The rising part of a forklift mast has two rails, and a lift cylinder stands between them. Design the cross-member that joins the rails at the bottom and carries the cylinder's seat.

Datum: middle of the mast, floor level with the mast down, and the plane of the rails' front faces (mm).
- The rails' front faces run from 232 to 272 either side of the middle, and start at height 125.
- The seat is a plate 25 thick and 120 wide, with its top at 170. Its front edge is welded to this part's rear face, in the datum plane.
- The cylinder's axis is 37 behind that plane. Thrust: 45.2 kN down at relief pressure.
- A hose clamp, 24 thick, sits on the front: M5 screws at 64 and 96 left of the middle, height 270.
- A fixed beam passes 53 ahead of the plane.
- Hoses pass underneath, up to height 138.

200 a year.

Clamp and beam leave 53 − 24 = 29 mm in front of the rails, so I take 25 mm plate in S235, laser-cut, and laid on the rails' front faces. It is 500 wide and laps each rail by 18 mm, which leaves a step for the weld.

The thrust sits in the middle, so the plate is deepest there: 150 mm, from 140 to 290. That clears the hoses and backs the seat's whole edge. As a beam on the rails it sees 45,200 × 464 / 4 = 5.2 kN m, or 56 MPa. Beyond 150 mm from the middle the lower edge rises to 180 and leaves 110 mm, where bending has fallen to 37 MPa.

The cylinder stands 49.5 mm behind the plate's middle plane and also twists it. Half of that moment goes each way, for about 57 MPa of shear in the 110 x 25 section. The thrust's own shear adds 1.5 × 22,600 / (110 × 25) = 12 MPa at mid-depth, where bending is nil. Together that makes 69 MPa of shear, which counts as about 120 MPa of tension: just over half of the 225 MPa at which S235 yields in this thickness.

Two M5 threads take the hose clamp.

CAD program (CadQuery, mm):

```python
"""Low tie, seen from the front: x runs to the right from the mast's middle, y is the height above the floor, and z runs forward from the rails' front faces."""

import cadquery as cq

TIE_HALF = 250
LOOP_MOVING = (-80, 270)
RAM_FOOT = 170


def mirrored(points):
    """A half outline and its mirror image about x = 0."""
    return [*points, *((-x, y) for x, y in reversed(points))]


CLAMP_SCREWS = (-16, 16)
TIE_T = 25

part = (
    cq.Workplane("XY")
    .polyline(mirrored([(120, RAM_FOOT - 30), (150, RAM_FOOT + 10), (TIE_HALF, RAM_FOOT + 10), (TIE_HALF, RAM_FOOT + 120)]))
    .close()
    .extrude(TIE_T)
    .edges(cq.selectors.BoxSelector((-151, RAM_FOOT + 9, 1), (151, RAM_FOOT + 11, TIE_T - 1)))
    .fillet(15)
)

screw_holes = (
    cq.Workplane("XY")
    .pushPoints([(LOOP_MOVING[0] + x, LOOP_MOVING[1]) for x in CLAMP_SCREWS])
    .circle(5 / 2)
    .extrude(TIE_T)
)

result = part.cut(screw_holes)
```
